- The right side wall of the box under a rotator, from which a harvester head hangs. It stiffens the edge of the rotator's seat plate.
- Datum: the rotator's axis and the seat plate's underside.
- The seat plate's right edge runs 189 mm from the middle, from 180 mm behind the axis to 10 mm behind it. It then slants in to 150 mm from the middle at 118 mm in front.
- A 10 mm rear wall stands 240 mm behind the axis and ends 179 mm from the middle. Its top slopes forward to the seat plate from 37 mm below.
- Hinged doors swing past underneath; their tops are 195 mm below the datum.
- The seat carries 19 kN hanging, and a turning moment of 2.9 kNm.
- Branches strike it. 150 a year.

This wall works as a deep rib under the seat plate's edge, so it follows that edge: straight along the side, then bent 18° inward. One bent plate needs no weld at the corner. I use 10 mm wear plate because branches hit this side first. The inside bend radius is 40 mm, four times the thickness.

It is deepest at the rear, 185 mm, where it joins the rear wall and closes the box. That leaves 10 mm above the swinging doors. Forward of there the lower edge rises to 123 mm at the bend and 25 mm at the tip, since the front end only holds up the seat's overhang.

The upper rear corner is cut off at a slope, to go with the rear wall's sloping top. The cheek's outer face lies at 189 mm, so it covers the end of the rear wall and gives a corner to weld.

Nothing is pinned or bolted to it, so it has no holes.

CAD program (build123d, mm):

```python
"""Right cheek.

x runs to the right, y forward and z up. The rotator's axis stands at x = 0, y = -170; the seat plate's underside is at z = 1585.
"""

import math
from collections import namedtuple
from build123d import *

MEDIUM = 8
PLATE = 10
WEAR_BEND_R = {t: 4 * t for t in (MEDIUM, PLATE)}  # 450 HB plate bears this along its rolling direction too
WELD_GAP = 0.4
HEAD_X, HEAD_REAR, HEAD_BREAK, HEAD_Z, HEAD_EDGE, HEAD_SLOPE_Z = 189, -410, -180, 1585, -350, 1548
TILT_ANCHOR = (-355, 1450)
COVER_TOP = 1390
Ram = namedtuple("Ram", "bore rod stroke closed tube pin eye wide neck head fork ports")
TILT_RAM = Ram(80, 45, 230, 610, 92, 35, 35, 46, 64, 160, None, [(110, -20, (-1, 0, 0)), (110, 20, (-1, 0, 0))])
X = Vector(1, 0, 0)
Z = Vector(0, 0, 1)


def handed(side, corners):
    return [(side * c[0], *c[1:]) for c in corners]


def outline(*corners):
    """A face through corners: (u, v) is sharp, (u, v, r) is rounded; with any fourth entry the outline runs round that point at radius r."""
    points = [Vector(c[0], c[1]) for c in corners]
    sense = math.copysign(1, sum(a.cross(b).Z for a, b in zip(points, points[1:] + points[:1])))
    eyes = [sense * c[2] if len(c) > 3 else 0 for c in corners]
    sides = []
    for a, b, ra, rb in zip(points, points[1:] + points[:1], eyes, eyes[1:] + eyes[:1]):
        way = (b - a).normalized().rotate(Axis.Z, math.degrees(math.asin((ra - rb) / (b - a).length)))
        sides.append([a + way.cross(Z) * ra, b + way.cross(Z) * rb, way])
    for k, c in enumerate(corners):
        if len(c) == 3:
            back = c[2] * math.tan(math.radians(sides[k - 1][2].get_angle(sides[k][2])) / 2)
            sides[k - 1][1] -= sides[k - 1][2] * back
            sides[k][0] += sides[k][2] * back
    edges = []
    for (start, end, way), following in zip(sides, sides[1:] + sides[:1]):
        edges.append(Edge.make_line(start, end))
        if (following[0] - end).length > 1e-6:
            edges.append(Edge.make_tangent_arc(end, way, following[0]))
    face = Face(Wire(edges))
    return face if face.normal_at().Z > 0 else -face


def folded(t, radius, facets, neighbour=(), relief=0):
    """Plate of thickness t, bent to facets that give its outer face; the first runs anticlockwise, seen from outside.

    A facet is bent from the first earlier one that shares an edge with it. Other shared edges, also those
    with the facets of a neighbour, are weld seams. A fourth number rounds a free corner.
    """
    rings, normals, trims, bends = [list(f) for f in (*facets, *neighbour)], [], [[] for _ in (*facets, *neighbour)], []
    sides = lambda ring: [(p[:3], q[:3]) for p, q in zip(ring, ring[1:] + ring[:1])]
    for k, ring in enumerate(rings):
        shared = [(i, p, q) for i in range(min(k, len(facets))) for p, q in sides(rings[i]) if {(p, q), (q, p)} & set(sides(ring))]
        if shared and shared[0][1:] in sides(ring):
            ring.reverse()
        normals.append(sum((Vector(p).cross(Vector(q)) for p, q in sides(ring)), Vector()).normalized())
        for n, (i, p, q) in enumerate(shared):
            p, q, angle = Vector(p), Vector(q), normals[i].get_angle(normals[k])
            convex, bent = normals[k].dot((q - p).cross(normals[i])) > 0, n == 0 and k < len(facets)
            back = (radius * bent + t * convex) * math.tan(math.radians(angle) / 2) + (0 if bent or k >= len(facets) else WELD_GAP / 2)
            trims[i].append((p, q, back))
            trims[k].append((q, p, back))
            if bent:
                bends.append((i, k, p, q, back, angle, convex))
    faces = []
    for ring, normal, cuts in zip(rings[: len(facets)], normals, trims):
        plane = Plane(ring[0][:3], x_dir=Vector(ring[1][:3]) - Vector(ring[0][:3]), z_dir=normal)
        face = plane * outline(*[(*tuple(plane.to_local_coords(Vector(p[:3])))[:2], *p[3:]) for p in ring])
        for p, q, back in cuts:
            strip = Plane((p + q) / 2, x_dir=q - p, z_dir=normal) * Face.make_rect((q - p).length + 4 * back + t, 2 * back)
            face = max(face.cut(strip).faces(), key=lambda f: f.area)
        faces.append(face)
    solids = [Solid.extrude(face, -normal * t) for face, normal in zip(faces, normals)]
    for i, k, p, q, back, angle, convex in bends:
        way = (q - p).normalized()
        spans = [[(v.center() - p).dot(way) for v in faces[j].vertices() if abs((v.center() - p).cross(way).length - back) < 1e-4] for j in (i, k)]
        root = p - way.cross(normals[i]) * back
        a, b = root + way * (max(map(min, spans)) + relief), root + way * (min(map(max, spans)) - relief)
        cut = Face(Wire.make_polygon([a, b, b - normals[i] * t, a - normals[i] * t]))
        solids.append(Solid.revolve(cut, angle, Axis(a - normals[i] * (radius + t), way) if convex else Axis(a + normals[i] * radius, -way)))
    return solids[0].fuse(*solids[1:])


def facing(point, way, toward=None):
    """A place whose z points this way."""
    return Location(Plane(Vector(point), x_dir=toward, z_dir=way))


HEAD_CHEEK = [(HEAD_X, HEAD_REAR), (HEAD_X, HEAD_BREAK), (150, -60)]
CHEEK_Z = COVER_TOP + 10  # the doors swing under the cheeks
side = 1

rear, fold, tip = handed(side, HEAD_CHEEK)
crease = [(*fold, 1462), (*fold, HEAD_Z)]
main = [(*rear, CHEEK_Z, 10), (fold[0], rear[1] + 70, CHEEK_Z + 2), *crease, (rear[0], HEAD_EDGE - 22, HEAD_Z), (*rear, HEAD_SLOPE_Z + 4)]
with BuildPart() as plate:
    add(folded(PLATE, WEAR_BEND_R[PLATE], [main[::side], [*crease, (*tip, HEAD_Z), (*tip, 1560)]]))
    if side < 0:
        with Locations(facing((-HEAD_X, *TILT_ANCHOR), -X)):
            Hole(TILT_RAM.pin / 2, PLATE)

result = plate.part
```
